Six push buttons on the rear panel of a robot's base each release one joint's brake, so a knee or a dropped tool mustn't press them, while a fingertip must. The caps are 13 mm across, stand 4 mm out of the panel and sit in a row at 20 mm pitch; on the same line, 68 mm to either side of the row's middle, the panel has M4 threads. Screw heads 5.5 mm across lie 20 mm above and below the line, at the middle and 66 mm to either side. The hall is dry, and 1,200 robots are built a year.

What matters is that the caps lie below the surface that a knee meets. A flat plate of 6 mm does that: the 4 mm caps end up 2 mm deep, and nothing has to be bent or welded. A 4 mm plate would leave them flush.

Each button has a 14 mm hole, 0.5 mm clear of its cap all round before coating, and a fingertip can still push in. Between the holes 6 mm of steel remains.

The plate is 154 × 28 mm. Its height leaves a little over 3 mm to the screw heads above and below. Two 4.5 mm holes take the M4 screws at the ends, outside the row.

It is laser-cut from S235, since the outline and eight holes come from one cut without tooling. Tumbling takes off the sharp edges, and powder coating protects the steel.

CAD program (CadQuery, mm):

```python
"""Button guard. The origin is the panel's centre, 38 mm above the middle of the button row; y points up, and z = 0 lies on the panel."""

import cadquery as cq

STOUT = 6
BUTTON_V = -38
BUTTONS = [(u, BUTTON_V) for u in range(-50, 51, 20)]
GUARD_SCREWS = [(u, BUTTON_V) for u in (-68, 68)]

result = (
    cq.Workplane("XY")
    .center(0, BUTTON_V)
    .rect(154, 28)
    .extrude(STOUT)
    .edges("|Z")
    .fillet(6)
)

screw_holes = cq.Workplane("XY").pushPoints(GUARD_SCREWS).circle(4.5 / 2).extrude(STOUT)
button_holes = cq.Workplane("XY").pushPoints(BUTTONS).circle(14 / 2).extrude(STOUT)  # the brake buttons lie sunk in it

result = result.cut(screw_holes).cut(button_holes)
```
